- Guides the table of a rodless air cylinder, 500 mm stroke.
- Datum: bore axis; y toward the table, z toward the slot, x from mid-barrel.
- The barrel's side has a dovetail 22 mm wide with its face at y = 20, 2.5 mm high, with 60° flanks. The barrel is 656 mm long.
- A separate strip grips the dovetail's upper flank and this piece together. Its thirteen M4 screws lie at y = 23.6, 50 mm apart, and reach down to z = 3.8.
- The carriage is 142 mm long. Plastic bearings inside it face the guide at 45°, above and below y = 33. Extended, the faces on each side meet at y = 33, z = ±24.17. Its channel roof is at y = 40.5 and its mouth is 38.6 mm wide.
- Wiping felts reach 2.8 mm past the carriage ends and must stay on the guide.
- 675 N along y or z, acting at y = 53; greased, dusty, -10 to +80 °C.
- The maker can't grind long guideways. 3,000 a year; the finished cylinder must stay light.

A constant section with no ground faces points to extrusion. The piece is 6063-T6, hard anodised so that plastic bearings can run on it. Its section is about 640 mm², or 1.1 kg; steel would weigh 3.2 kg.

The head has four 45° faces, so different pairs of them take pull, push and side load. At 675 N along y two faces carry 477 N each; along z, with its 20 mm lever, one face carries about 1,000 N. Its top at y = 39 clears the channel roof by 1.5 mm, and the neck clears the mouth by 1.3 mm a side: it is 36 mm wide together with the strip, whose outer face is at z = 18.

A fixed jaw hooks under the dovetail's lower flank. On the other side a sloping flank lets the strip wedge rail and barrel together. A relief in the foot, 11 mm wide, leaves two lands on the dovetail. The tapped holes break into it, with 7.5 mm of thread.

At the stops the felts reach 250 + 71 + 2.8 = 323.8 mm from the middle. A length of 650 mm keeps them on. The ends have 0.3 mm chamfers.

CAD program (build123d, mm):

```python
"""Rail."""

from math import radians, sqrt, tan
from build123d import *

LEAD_IN = 0.3
BARREL_W = 40
DOVETAIL_W = 22
DOVETAIL_FLANK = 60
DOVETAIL_LEAN = 1 / tan(radians(DOVETAIL_FLANK))
DIE_R = 0.4  # least corner of an extrusion
RAIL_L, RAIL_W, RAIL_TOP, PRISM_Y, PRISM_NOSE, PRISM_FOOT_Y = 650, 47, 39, 33, 1.2, 28.4
RAIL_NECK_W, JAW_Y = 36, 17.8
RAIL_SCREW_M = 4
RAIL_SCREWS = 13
RAIL_SCREW_PITCH = 50
RAIL_SCREW_Y = 23.6
RAIL_FACE_Z = 10.5
RAIL_FLANK_Y = 26.1
RELIEF_Z0, RELIEF_Z1, RELIEF_Y = -8, 3, 26.5
END_BREAK = 0.3
RAIL_SCREW_XS = [(k - (RAIL_SCREWS - 1) / 2) * RAIL_SCREW_PITCH for k in range(RAIL_SCREWS)]


def prism_points(grow=0.0, foot=PRISM_FOOT_Y):
    """The rail's head, grown all round; its faces stand at 45 degrees."""
    apex = RAIL_W / 2 + PRISM_NOSE / 2 + grow * sqrt(2)
    nose, top = RAIL_W / 2 + grow, RAIL_TOP + grow
    upper = [(top, apex - (top - PRISM_Y)), (PRISM_Y + apex - nose, nose), (PRISM_Y - apex + nose, nose), (foot, apex - (PRISM_Y - foot))]
    return upper + [(y, -z) for y, z in reversed(upper)]


def dovetail_z(y):
    """Half the width of the barrel's dovetail at y."""
    return DOVETAIL_W / 2 - (BARREL_W / 2 - y) * DOVETAIL_LEAN


def rail_flank_z(y):
    """The flank on the rail's foot at y; it slopes the other way from the dovetail's."""
    return RAIL_FACE_Z - (y - RAIL_FLANK_Y) * DOVETAIL_LEAN


def rail_outline():
    head, base, neck = prism_points(), BARREL_W / 2, -RAIL_NECK_W / 2
    foot = [(PRISM_FOOT_Y, rail_flank_z(PRISM_FOOT_Y)), (RAIL_FLANK_Y, RAIL_FACE_Z), (base, RAIL_FACE_Z),
            (base, RELIEF_Z1), (RELIEF_Y, RELIEF_Z1), (RELIEF_Y, RELIEF_Z0), (base, RELIEF_Z0),
            (base, -dovetail_z(base)), (JAW_Y, -dovetail_z(JAW_Y)), (JAW_Y, neck), (PRISM_FOOT_Y, neck)]
    return [*head[:4], *foot, *head[4:]]


def rail_section():
    with BuildSketch() as section:
        Polygon(*rail_outline(), align=None)
        fillet(section.vertices(), DIE_R)
    return section.sketch


section = rail_section()
with BuildPart() as rail:
    extrude(Plane.YZ * section, RAIL_L / 2, dir=(1, 0, 0), both=True)
    chamfer(rail.faces().filter_by(Axis.X).edges(), END_BREAK)
    with Locations(*[(x, RAIL_SCREW_Y, RAIL_FACE_Z) for x in RAIL_SCREW_XS]):
        CounterSinkHole(RAIL_SCREW_M / 2, RAIL_SCREW_M / 2 + LEAD_IN, RAIL_FACE_Z - RELIEF_Z1, 90)

result = rail.part
```
